The body of an indoor wall cabinet is a 1.5 mm steel channel, 505 mm wide inside and open at both ends; this wall shuts the lower end. Measure y inward from the body's end, and heights from the outside of its floor. Countersunk 10-32 screws come through the channel's sides at y = 13 mm, 30 and 116 mm high. The channel's front edges turn in by 19 mm at a height of 146 mm, and the wall has to complete that rim. The cabinet's removable front, 112 N, stands on the edge of the wall's rim at y = 19 mm; two hooks, each 60 mm wide, pull on the rim from behind with a tipping moment of 7 N m. The installer punches a conduit hole wherever the feeder arrives. The wall is earthed through the body. 4,000 are needed a year.

The wall has to fill a channel, take screws from the side and offer a rim to stand on, so I fold one 1.5 mm galvanised sheet on all four edges. Bare zinc against the body carries the earth connection. The outside width is 505 mm, to fit between the channel's sides.

The side flanges are 22 mm deep. Their holes are extruded inward and tapped, which gives 2.8 mm of thread in thin sheet and needs no loose nuts. The rim's lip is 19 mm deep and stops 0.5 mm short of the body's lips at each end.

The front's weight runs along the lip's own plane. The tipping moment bends the lip at its fold: over 120 mm of hooks, 7,000 / (120 x 1.5² / 6) = 156 MPa. That isn't far from the yield of soft sheet, so it needs a trial with a real front. The face stays plain, free for the conduit hole.

The model, in FreeCAD:

```python
"""Blank end wall. Its outer face is y = 0, and its flanges point to +y. The feeder's conduit hole is punched on site."""

import FreeCAD as App
import Part
from FreeCAD import Vector
from math import sqrt

SIDES = (-1, 1)
NO_10 = (4.83, 0.794)
COLLAR_H = 1.3  # extruded holes in sheet
BOX_W = 508
BOX_D = 146
BOX_T, BOX_LIP = 1.5, 19
END_FLANGE, END_SCREW_IN, END_SCREW_Z = 22, 13, (30, 116)  # end walls
END_RELIEF, LIP_GAP = 3.5, 0.5  # at their corners
END_X, END_LIP_X, END_SIDE_Z = BOX_W / 2 - BOX_T, BOX_W / 2 - BOX_LIP - LIP_GAP, (BOX_T + END_RELIEF, BOX_D - END_RELIEF)


def line(a, b):
    return Part.LineSegment(a, b).toShape()


def folded(corners, t):
    """Section of a sheet folded square at these corners, to an inner radius of one thickness; its metal lies inside the folds."""
    legs = [(b - a).normalize() for a, b in zip(corners, corners[1:])]
    paths, starts, ends = [], [], []
    for r in (2 * t, t):
        here = corners[0] + legs[1] * (2 * t - r)
        starts.append(here)
        path = []
        for corner, a, b in zip(corners[1:], legs, legs[1:]):
            centre = corner + (b - a) * (2 * t)
            first, middle, last = centre - b * r, centre + (a - b) * (r / sqrt(2)), centre + a * r
            path += [line(here, first), Part.Arc(first, middle, last).toShape()]
            here = last
        end = corners[-1] - legs[-2] * (2 * t - r)
        path.append(line(here, end))
        paths.append(path)
        ends.append(end)
    outer, inner = paths
    return Part.Face(Part.Wire(outer + [line(*ends)] + inner[::-1] + [line(*starts)]))


def collars(places, toward, t):
    """Extruded holes, tapped 10-32, which stand on the sheet at these places: the collars and their bores."""
    reach = t + COLLAR_H
    rings = [Part.makeCylinder((NO_10[0] + t) / 2, COLLAR_H, place, toward) for place in places]
    bores = [Part.makeCylinder(NO_10[0] / 2, 2 * reach, place - toward * reach, toward) for place in places]
    return rings, bores


z = END_SIDE_Z[0]
sides = folded([Vector(-END_X, END_FLANGE, z), Vector(-END_X, 0, z), Vector(END_X, 0, z), Vector(END_X, END_FLANGE, z)], BOX_T)
wall = sides.extrude(Vector(0, 0, END_SIDE_Z[1] - END_SIDE_Z[0]))

x = END_X - END_RELIEF
bottom = folded([Vector(-x, 0, BOX_D / 2), Vector(-x, 0, BOX_T), Vector(-x, END_FLANGE, BOX_T)], BOX_T)
bottom = bottom.extrude(Vector(2 * x, 0, 0))

x = END_LIP_X
lip = folded([Vector(-x, BOX_LIP, BOX_D), Vector(-x, 0, BOX_D), Vector(-x, 0, BOX_D / 2)], BOX_T)
lip = lip.extrude(Vector(2 * x, 0, 0))

wall = wall.multiFuse([bottom, lip]).removeSplitter()
for side in SIDES:
    places = [Vector(side * (END_X - BOX_T), END_SCREW_IN, z) for z in END_SCREW_Z]
    rings, bores = collars(places, Vector(-side, 0, 0), BOX_T)
    wall = wall.multiFuse(rings).cut(bores).removeSplitter()

result = wall
Part.show(result)
```
